Each blower has two silencers, one at the inlet and one at the outlet. We need one casing for both. It is open at both ends and closed there by flanges. Its axis is the datum.

- Inside: a slotted tube, Ø60, on the axis, with sound-absorbing foam round it.
- Flanges: both have a Ø55 bore and cover an area 104 x 88 mm. One has two M8 threads, 17 mm deep, 83 mm apart. The other is 6 mm thick under the heads of the two long M8 screws that clamp the stack.
- A 0.7 mm gasket seals each end.
- Pressure: 0.57 bar inside at the outlet, 430 mbar of vacuum at the inlet.
- Room: 58 mm radius, as the motor's fan cover lies beside it; length up to 270 mm.
- Dusty air, -15 to 40 °C.
- 6,000 a year.

The section is the same from end to end, so an extrusion gives nearly everything at once. I saw it from a 6063 profile, face both ends for the gaskets and paint it. At 6,000 a year the profile die pays for itself.

The clamping screws run the whole length. Drilled, their holes would be Ø9 by 180 mm, twenty diameters deep. Here they are channels in the profile, 83 mm apart, each inside a rib on the wall. The screws stay out of the air stream, and the ribs, 70 mm apart, leave 5 mm for foam beside the Ø60 tube.

The outline is a rounded octagon, about 104 x 88 mm, which the flanges cover. It keeps within 53 mm of the axis. The outer wall is an even 3 mm.

A length of 180 mm suits a stock M8 x 200 screw: less 6 mm of flange and 1.4 mm of gaskets, 12.6 mm is left in the thread.

The model, in build123d:

```python
"""Silencer casing."""

from build123d import *

CLEAR = {4: 5, 5: 5.5, 6: 6.6, 8: 9, 10: 11}
PORT_D = 55
PORT_SCREWS = 83
SILENCER = [(52, 0, 5), (41, 33, 5), (0, 46, 40), (-41, 33, 5), (-52, 0, 5), (-41, -33, 5), (0, -46, 40), (41, -33, 5)]
SILENCER_L, SILENCER_WALL = 180, 3
CUT = Mode.SUBTRACT


def outline(points):
    with BuildSketch() as sketch:
        corners = [p[:2] for p in points]
        area = sum(a[0] * b[1] - a[1] * b[0] for a, b in zip(corners, corners[1:] + corners[:1]))
        Polygon(*(corners if area > 0 else corners[::-1]), align=None)
        for u, v, radius in (p for p in points if len(p) == 3):
            fillet(sketch.vertices().sort_by_distance((u, v, 0))[0], radius)
    return sketch.sketch


def port_holes():
    with BuildSketch() as holes:
        Circle(PORT_D / 2)
        with GridLocations(PORT_SCREWS, 0, 2, 1):
            Circle(CLEAR[8] / 2)
    return holes.sketch


def silencer_inside():
    with BuildSketch() as inside:
        add(outline(SILENCER))
        offset(amount=-SILENCER_WALL)
        with GridLocations(PORT_SCREWS + 20, 0, 2, 1):
            SlotCenterToCenter(20, CLEAR[8] + 4, mode=CUT)
        fillet(inside.vertices().group_by(Axis.X)[0] + inside.vertices().group_by(Axis.X)[-1], 1.5)
    return inside.sketch


with BuildPart() as casing:
    with BuildSketch():
        add(outline(SILENCER))
        add(silencer_inside(), mode=CUT)
        add(port_holes(), mode=CUT)
    extrude(amount=SILENCER_L)

result = casing.part
```
